This sleeve guides the moving parts of a load-holding valve, 10,000 a year. Measure from its nose end.

- Cavity: 17.5 bore at the nose, sealed by a 1.8 mm O-ring and 1.5 mm backup ring. Port oil enters at about 16, 35 L/min.
- Body: 14.3 bore from 17.7 to a ledge at 39.7. Pilot oil arrives at about 34. Seal both sides of it with 1 mm O-rings between 0.7 mm backup rings. A 0.8 mm hooked wire at 19.6 retains the sleeve, which is turned to wind it in.
- Piston: 7.97 diameter from 7.0, 9.47 from 28.0, side holes at 15.0, flange resting on the sleeve's end at 39.5. It slides back 1.75. Its nose needs a 1.2 mm glide ring over a 1 mm O-ring.
- Poppet: 7.95 head ahead of the piston, guided while oil passes.

Load pressure of 280 bar pushes the sleeve back with 5.3 kN.

Piston and poppet slide here under pressure, so the bores must be hard and true. I turn the sleeve from 16MnCr5, case harden it to 60 HRC and grind it. Both bores, 8.0 and 9.5 mm, open to the rear, with a relief at the step for the grinding wheel.

Six 3.5 mm holes drilled round the nose bore let oil past the poppet. They leave 0.7 mm lands that guide its head, and together they add about 34 mm² of passage.

Six 4 mm cross holes feed a gallery round the piston, so its side holes need no lining up. This is the weakest section: about 28 mm² remains, which carries 5.3 kN at 190 MPa.

A wide outer groove and a 1.2 mm hole take pilot oil to the piston's step. A blind 1.3 mm hole in the wire's groove takes the hook.

The part in OpenSCAD (millimetres):

```openscad
// Sleeve.

$fn = 96;

EPS = 0.01;
EDGE = 0.2;
DRILL_TIP = 0.5 / tan(59);  // length of a drill's point for each mm of its diameter
FLOAT = 0.05;
GLAND_W = 3.7;
SLEEVE_GLAND_W = 2.7;
SLEEVE_GLAND_DEPTH = 0.75;
// with the glide ring's 0.2 mm wall, this squeezes its O-ring about 15%
GLIDE_GLAND_W = 1.3;
GLIDE_GLAND_DEPTH = 1.05;
HEX_D = 25;
MOUTH_BORE = 14.3;  // the body's bore
MOUTH_LEAD = 0.4;   // how far the sleeve's own bores widen, per side, where the piston enters them
WIRE_D = 0.8;
WIRE_AT = 19.6;
HOOK_HOLE_D = 1.3;
HOOK_HOLE_L = 1.4;
WIRE_ROOM = 0.9;
HEAD_D = 17.4;
HEAD_L = 6.9;
HEAD_CHAMFER = 0.4;
NOSE_GLAND_D = 14.5;
NOSE_GLAND_AT = 1.4;
SLEEVE_D = MOUTH_BORE - FLOAT;
BORE = 8;
LOBES = 6;
LOBE_D = 3.5;
LOBE_R = 4.1;
LOBE_TURN = -22;
LOBE_SINK = 0.4;
BORE_SINK = 0.5;
PORTS = 6;
PORT_D = 4;
PORT_AT = 15.7;
MARKS_AT = [10.7, 12.7];
MARK_DEPTH = 0.15;
MARK_FLOOR_W = 0.1;
SLEEVE_L = 39.5;
LOBE_L = 8.5;
NOSE_SEAL_AT = 10.5;
GALLERY_D = 10.2;
GALLERY_W = 5;
PILOT_BORE = 9.5;
RELIEF_D = 10.1;
RELIEF_AT = 26;
RELIEF_W = 2;
SLEEVE_GLAND_D = MOUTH_BORE - 2 * SLEEVE_GLAND_DEPTH;
SLEEVE_GLANDS_AT = [22, 35.6];
SLEEVE_WIRE_W = 1.3;  // groove for the retaining wire
// pilot gallery and its feed hole
RING_D = 13.2;
RING_AT = 25.9;
RING_W = 8.5;
FEED_D = 1.2;
NECKING = 0.2;
HEAD_NECKING_W = 0.9;

// Grooves and recesses: [floor diameter, z, width]
SLEEVE_GROOVES = [
    [NOSE_GLAND_D, NOSE_GLAND_AT, GLAND_W],
    [RING_D, RING_AT, RING_W],
    [MOUTH_BORE - WIRE_ROOM, WIRE_AT + WIRE_D / 2 - SLEEVE_WIRE_W, SLEEVE_WIRE_W],
    for (z = SLEEVE_GLANDS_AT) [SLEEVE_GLAND_D, z, SLEEVE_GLAND_W],
    [SLEEVE_D - 2 * NECKING, HEAD_L, HEAD_NECKING_W]
];
SLEEVE_RECESSES = [
    [BORE + 2 * GLIDE_GLAND_DEPTH, NOSE_SEAL_AT, GLIDE_GLAND_W],
    [GALLERY_D, PORT_AT - GALLERY_W / 2, GALLERY_W]
];
PILOT_RELIEF = [RELIEF_D, RELIEF_AT, RELIEF_W];

// Outlines: [diameter, z]
SLEEVE_OUTSIDE = [
    [HEAD_D - 2 * HEAD_CHAMFER, 0],
    [HEAD_D, HEAD_CHAMFER],
    [HEAD_D, HEAD_L - EDGE],
    [HEAD_D - 2 * EDGE, HEAD_L],
    [SLEEVE_D, HEAD_L],
    [SLEEVE_D, SLEEVE_L - EDGE],
    [SLEEVE_D - 2 * EDGE, SLEEVE_L]
];
SLEEVE_MOUTH = [[BORE + 2 * BORE_SINK, 0], [BORE, BORE_SINK]];
SLEEVE_REAR_BORE = [
    [BORE, RELIEF_AT - 3 * MOUTH_LEAD],
    [BORE + 2 * MOUTH_LEAD, RELIEF_AT],
    [PILOT_BORE, RELIEF_AT],
    [PILOT_BORE, SLEEVE_L - 3 * MOUTH_LEAD],
    [PILOT_BORE + 2 * MOUTH_LEAD, SLEEVE_L]
];
FEED_AT = RELIEF_AT + RELIEF_W / 2;
HOOK_HOLE_R = (MOUTH_BORE - WIRE_ROOM) / 2 - HOOK_HOLE_L;

function reversed(list) = [for (i = [len(list) - 1 : -1 : 0]) list[i]];

// The half section through a list of [diameter, z].
module section(points) {
    polygon([for (p = points) [p[0] / 2, p[1]]]);
}

module groove(g, open_d = HEX_D) {
    floor_d = g[0];
    z = g[1];
    width = g[2];
    section([[floor_d, z], [open_d, z], [open_d, z + width], [floor_d, z + width]]);
}

module mark(z) {
    floor_z = MARK_FLOOR_W / 2;
    top = floor_z + MARK_DEPTH + EPS;
    section([
        [SLEEVE_D + 2 * EPS, z - top],
        [SLEEVE_D + 2 * EPS, z + top],
        [SLEEVE_D - 2 * MARK_DEPTH, z + floor_z],
        [SLEEVE_D - 2 * MARK_DEPTH, z - floor_z]
    ]);
}

module turned_sleeve() {
    rotate_extrude()
        difference() {
            section(concat(SLEEVE_OUTSIDE, reversed(concat(SLEEVE_MOUTH, SLEEVE_REAR_BORE))));
            for (g = SLEEVE_GROOVES) groove(g);
            for (g = concat(SLEEVE_RECESSES, [PILOT_RELIEF])) groove(g, 0);
            for (z = MARKS_AT) mark(z);
        }
}

module lobe() {
    rotate_extrude()
        section([
            [0, -EPS],
            [LOBE_D + 2 * LOBE_SINK, -EPS],
            [LOBE_D + 2 * LOBE_SINK, 0],
            [LOBE_D, LOBE_SINK],
            [LOBE_D, LOBE_L],
            [0, LOBE_L + LOBE_D * DRILL_TIP]
        ]);
}

module port() {
    translate([0, 0, PORT_AT])
        rotate([90, 0, 0])
            cylinder(d = PORT_D, h = SLEEVE_D);
}

module feed() {
    translate([0, 0, FEED_AT])
        rotate([-90, 0, 0])
            cylinder(d = FEED_D, h = SLEEVE_D);
}

module hook_hole() {
    translate([HOOK_HOLE_R, 0, WIRE_AT])
        rotate([0, 90, 0])
            cylinder(d = HOOK_HOLE_D, h = SLEEVE_D);
}

module sleeve() {
    difference() {
        turned_sleeve();
        for (i = [0 : LOBES - 1])
            rotate(LOBE_TURN + i * 360 / LOBES)
                translate([LOBE_R, 0, 0])
                    lobe();
        for (i = [0 : PORTS - 1])
            rotate(i * 360 / PORTS)
                port();
        feed();
        hook_hole();
    }
}

sleeve();
```
